The forearm links a robot's roll joint to its tilting wrist; 300 a year. Datum: the wrist's tilt axis and the arm's mid-plane.

- Rear: a steel hub, Ø116, its front face 525 mm behind the axis, with a 15 mm register and eight M6 on Ø104. A Ø4 setting pin for the roll joint's zero enters from the side of the nearer motor's plate, 535 mm behind the axis and level with it
- Wrist: 85 mm wide, tilts ±115° between two supports. Each has a Ø74 body, a Ø95 flange seated 51.5 mm from the mid-plane, and twelve M3 on Ø84. The support on the side of the farther motor's plate also has a Ø3 dowel on that circle, 15° below straight ahead
- Two 60 mm square motors lie across the arm, 180 and 260 mm behind the axis. Their plates sit 69 mm out, one on each side, with four M5 on 78 × 44 mm
- A belt runs from each motor to the wrist, under a cover with a 3 mm wall and six M4, three above and three below, 115 mm apart
- A Ø15 lead bundle comes through the hub
- The arm enters an opening 250 × 160 mm
- Load at the hub: 550 N m bending in emergency stops, about 2000 once in a crash; 98 N m torque

One casting joins tube and fork, so both wrist seats can be bored in one pass and stay in line. A356 keeps the moving mass low, and sand cores form the tube and the motor room.

The tube is Ø84 with 7 mm walls. Just ahead of the collar its section modulus is 30,100 mm³, so 550 N m gives 18 MPa and the crash about 66 MPa. The Ø70 bore leaves ample room for the leads.

The fork is about 137 mm high and 176 mm wide over its lips. Its slot is 88 mm wide and ends 136 mm behind the axis, clear of the tilting wrist. The cheeks are 7.5 mm thick at the wrist seats. Windows in the root let each motor come out with its plate, and recesses outside take the plates.

The covers push over milled lips, 10 mm high with 10° of draft. Eight countersunk screws fix the collar to the hub.

The model, in CadQuery:

```python
"""Forearm. x runs along the arm toward the wrist, whose tilt axis lies at x = 740, z = 0; y = 0 is the mid-plane."""

import math
import cadquery as cq

FOREARM = 740
STOCK = 2
DRAFT = 1.2
LEAD_IN = 0.5
EDGE = 0.4  # the collar's rear edge is broken so far
CLEAR = {3: 3.4, 4: 4.5, 5: 5.5, 6: 6.6, 8: 9, 10: 11}
SMALL_DOWEL_D = 3
SMALL_PIN_D = 4
J4_ZERO_X = 205
J5_UNIT = {"flange": 95, "pcd": 84, "body": 74}
WAVE_SCREWS = 12
BELT_PITCH = 5
SMALL_TEETH = 24
LARGE_TEETH = 32
BELT_TEETH = {"J5": 100, "J6": 128}
PLATE = (90, 64)
PLATE_SLOTS = (78, 44)
PLATE_TRAVEL = 4
WINDOW, WINDOW_NOTCH = (64, 68), (45, 32)
COLLAR_D, COLLAR, TUBE_D, TUBE_WALL = 130, (200, 234), 84, 7
HUB_D = 116
HUB_END = 215
HUB_PCD = 104
COLLAR_SINK = 13.44
COLLAR_PORT = (226, 195, 5, 6)  # a small blind hole in its rim: place, angle, diameter and depth
FORK_L, FORK_R, FORK_HALF, SLOT_HALF, SLOT_X, SLOT_R = 267, 67, 78, 44, 604, 20
COVER_PLAY = 0.25
LIP_H, RECESS_R, RECESS_Y, MOTOR_LAND, DEEP_X, CHEEK_LAND, ROOT_HALF, ROOT_WALL = 10, 56.5, 71, 69, 625, 51.5, 60, 7
COVER_T = 3
COVER_DRAFT = 10
COVER_SCREW_X = (-115, 0, 115)
COVER_SCREW_Z = 5


def near(y, x=0, z=0):
    return cq.Plane((x, y, z), (1, 0, 0), (0, -1, 0))


def far(y, x=0, z=0):
    return cq.Plane((x, y, z), (1, 0, 0), (0, 1, 0))


def front(x, y=0, z=0):
    return cq.Plane((x, y, z), (0, 1, 0), (1, 0, 0))


def back(x, y=0, z=0):
    return cq.Plane((x, y, z), (0, 1, 0), (-1, 0, 0))


def polar(radius, angle):
    return radius * math.cos(math.radians(angle)), radius * math.sin(math.radians(angle))


def circle_of(count, pcd, start=0):
    return [polar(pcd / 2, start + 360 * k / count) for k in range(count)]


def corners_of(width, height):
    return [(a * width / 2, b * height / 2) for a, b in ((1, 1), (-1, 1), (-1, -1), (1, -1))]


def on(plane, points=((0, 0),)):
    return [plane.location * cq.Location((x, y, 0)) for x, y in points]


def pitch_radius(teeth):
    return teeth * BELT_PITCH / (2 * math.pi)


def belt_centres(teeth, driven):
    """The distance between the pulleys at which a belt of so many teeth is taut."""
    r1, r2, distance = pitch_radius(SMALL_TEETH), pitch_radius(driven), 100
    for _ in range(20):
        slant = math.asin((r2 - r1) / distance)
        distance = (teeth * BELT_PITCH - math.pi * (r1 + r2) - 2 * slant * (r2 - r1)) / (2 * math.cos(slant))
    return distance


SLOPE = math.tan(math.radians(DRAFT))
DRIVEN_TEETH = {"J5": LARGE_TEETH, "J6": SMALL_TEETH}
CENTRES = {axis: belt_centres(teeth, DRIVEN_TEETH[axis]) for axis, teeth in BELT_TEETH.items()}
FORK_X, LIP_R = FOREARM - FORK_L / 2, FORK_R - COVER_T - COVER_PLAY
J4_ZERO = on(near(-COLLAR_D / 2, J4_ZERO_X))
MOTOR_SEATS = {"J5": cq.Plane((FOREARM - CENTRES["J5"], -MOTOR_LAND, 0), (0, 0, -1), (0, -1, 0)),
               "J6": cq.Plane((FOREARM - CENTRES["J6"], MOTOR_LAND, 0), (0, 0, 1), (0, 1, 0))}
HUB_POINTS = circle_of(8, HUB_PCD, 22.5)
COLLAR_HOLES = on(front(COLLAR[1] - 1.5), HUB_POINTS)
CHEEKS = [near(-CHEEK_LAND, FOREARM), far(CHEEK_LAND, FOREARM)]
COVER_SEATS = [near(-FORK_HALF, FORK_X), far(FORK_HALF, FORK_X)]
COVER_HOLES = [cq.Location((0, 0, 0), (0, 0, 1), turn)
               * cq.Location((x, FORK_R - COVER_SCREW_Z * math.tan(math.radians(COVER_DRAFT)), COVER_SCREW_Z))
               * cq.Location((0, 0, 0), (1, 0, 0), COVER_DRAFT - 90)
               for turn in (0, 180) for x in COVER_SCREW_X]
LIP_HOLES = [seat_plane.location * place * cq.Location((0, 0, -COVER_T)) for seat_plane in COVER_SEATS for place in COVER_HOLES]
CAP_DOWEL = [polar(J5_UNIT["pcd"] / 2, 180 / WAVE_SCREWS)]


def revolved(rows):
    """A round body about z, from the diameter and height of each corner."""
    return cq.Workplane("XZ").polyline([(d / 2, z) for d, z in rows]).close().revolve(360, (0, 0, 0), (0, 1, 0))


def plain(d, depth, above=1):
    return cq.Workplane("XY", origin=(0, 0, -depth)).circle(d / 2).extrude(depth + above)


def seat(d, depth, lead_in=LEAD_IN, above=1):
    """A bore with its lead-in."""
    return revolved([(0, -depth), (d, -depth), (d, -lead_in), (d + 2 * lead_in, 0), (d + 2 * lead_in, above), (0, above)])


def put(places, shape):
    return cq.Workplane("XY").newObject([shape.val().moved(place) for place in places])


def stadium(plane, radius, low, high, taper):
    """A body as long as the fork, drawn at height low and narrowing toward high by the draft."""
    return (
        cq.Workplane(plane)
        .workplane(offset=low)
        .slot2D(FORK_L + 2 * radius, 2 * radius)
        .extrude(high - low, taper=taper)
    )


def deep_well(plane):
    radius, start = RECESS_R - 1.5, DEEP_X - FORK_X
    return (
        cq.Workplane(plane)
        .workplane(offset=RECESS_Y - FORK_HALF + 1)
        .moveTo(FORK_L / 2, -radius)
        .threePointArc((FORK_L / 2 + radius, 0), (FORK_L / 2, radius))
        .lineTo(start + 14, radius)
        .tangentArcPoint((-14, -14))
        .lineTo(start, 14 - radius)
        .tangentArcPoint((14, -14))
        .close()
        .extrude(CHEEK_LAND + STOCK - RECESS_Y - 1, taper=2)
    )


def motor_window(plane):
    """The way through which a 60 frame motor passes with its plugs."""
    (across, along), (reach, notch) = WINDOW, WINDOW_NOTCH
    half = [(reach, notch / 2), (across / 2, notch / 2), (across / 2, along / 2), (-across / 2, along / 2)]
    low = ROOT_HALF - MOTOR_LAND - 1
    return (
        cq.Workplane(plane)
        .workplane(offset=low)
        .polyline([*half, *((x, -y) for x, y in half[::-1])])
        .close()
        .extrude(1 - low)
        .edges("|Y")
        .fillet(5.5)
    )


def plate_seat(plane):
    return (
        cq.Workplane(plane)
        .rect(PLATE[0] + 2, PLATE[1] + PLATE_TRAVEL + 2)
        .extrude(STOCK + 1)
        .edges("|Y")
        .fillet(7)
    )


def forearm_casting():
    fork_start = FOREARM - FORK_L - FORK_R
    forearm = (
        cq.Workplane("XZ")
        .polyline([(fork_start + 24, 54), (fork_start + 24, 0), (COLLAR[0], 0), (COLLAR[0], COLLAR_D / 2 - EDGE), (COLLAR[0] + EDGE, COLLAR_D / 2),
                   (COLLAR[1] - 3, COLLAR_D / 2), (COLLAR[1] - 1, COLLAR_D / 2 - 2),
                   (COLLAR[1] - 0.4, TUBE_D / 2 + 1.5), (COLLAR[1] + 9, TUBE_D / 2 + 1.5), (COLLAR[1] + 11, TUBE_D / 2)])
        .lineTo(fork_start - 8, TUBE_D / 2)
        .tangentArcPoint((32, 54 - TUBE_D / 2))
        .close()
        .revolve(360, (0, 0, 0), (1, 0, 0))
    )
    for seat_plane in COVER_SEATS:
        forearm = forearm.union(stadium(seat_plane, FORK_R + FORK_HALF * SLOPE, -FORK_HALF, 0, DRAFT))
        forearm = forearm.union(stadium(seat_plane, LIP_R, 0, LIP_H, COVER_DRAFT))
    for seat_plane in COVER_SEATS:  # the belts run just outside these recesses, under the covers
        forearm = forearm.cut(stadium(seat_plane, RECESS_R, LIP_H, RECESS_Y - FORK_HALF, 2))
        forearm = forearm.cut(deep_well(seat_plane))
    return forearm


def forearm_room():
    radius, start, end = FORK_R - ROOT_WALL + 1, FOREARM - FORK_L, SLOT_X - ROOT_WALL
    room = (
        cq.Workplane("XZ")
        .moveTo(end, -radius)
        .lineTo(end, radius)
        .lineTo(start, radius)
        .threePointArc((start - radius, 0), (start, -radius))
        .close()
        .extrude(ROOT_HALF, both=True)
        .faces("|Y")
        .edges("not >X")
        .fillet(4)
    )
    bore = cq.Workplane(front(COLLAR[0] - 6)).circle(TUBE_D / 2 - TUBE_WALL).extrude(start - COLLAR[0] + 6)
    return room.union(bore)


def fork_slot():
    return cq.Workplane("XY").box(300, 2 * SLOT_HALF, 200).edges("|Z").fillet(SLOT_R).translate((SLOT_X + 150, 0, 0))


def collar_port():
    place, angle, d, depth = COLLAR_PORT
    rim = COLLAR_D / 2
    return (
        cq.Workplane(front(place))
        .transformed(rotate=(0, 0, angle))
        .polyline([(rim - depth - d / 2 * math.tan(math.radians(31)), 0), (rim - depth, d / 2), (rim + 1, d / 2), (rim + 1, 0)])
        .close()
        .revolve(360, (0, 0, 0), (1, 0, 0))
    )


collar_screw = revolved([(0, -20), (CLEAR[6], -20), (CLEAR[6], (CLEAR[6] - COLLAR_SINK) / 2), (COLLAR_SINK + 3, 1.5), (0, 1.5)])

forearm = (
    forearm_casting()
    .cut(forearm_room())
    .cut(fork_slot())
    .cut(put(J4_ZERO, plain(SMALL_PIN_D, (COLLAR_D - HUB_D) / 2 + 1)))
    .cut(collar_port())
    .cut(put(on(back(COLLAR[0])), seat(HUB_D, HUB_END - COLLAR[0])))
    .cut(put(COLLAR_HOLES, collar_screw))
)
for cheek in CHEEKS:
    forearm = (
        forearm
        .cut(put(on(cheek), plain(J5_UNIT["flange"] + 3, 0, STOCK + 1)))
        .cut(put(on(cheek), seat(J5_UNIT["body"] + 0.02, 10)))
        .cut(put(on(cheek, circle_of(WAVE_SCREWS, J5_UNIT["pcd"])), plain(3, 10)))
    )
forearm = forearm.cut(put(on(CHEEKS[1], CAP_DOWEL), plain(SMALL_DOWEL_D, 10)))
for motor_seat in MOTOR_SEATS.values():
    forearm = (
        forearm
        .cut(plate_seat(motor_seat))
        .cut(motor_window(motor_seat))
        .cut(put(on(motor_seat, corners_of(*PLATE_SLOTS)), plain(5, 10)))
    )
forearm = forearm.cut(put(LIP_HOLES, plain(4, 9)))

result = forearm
```
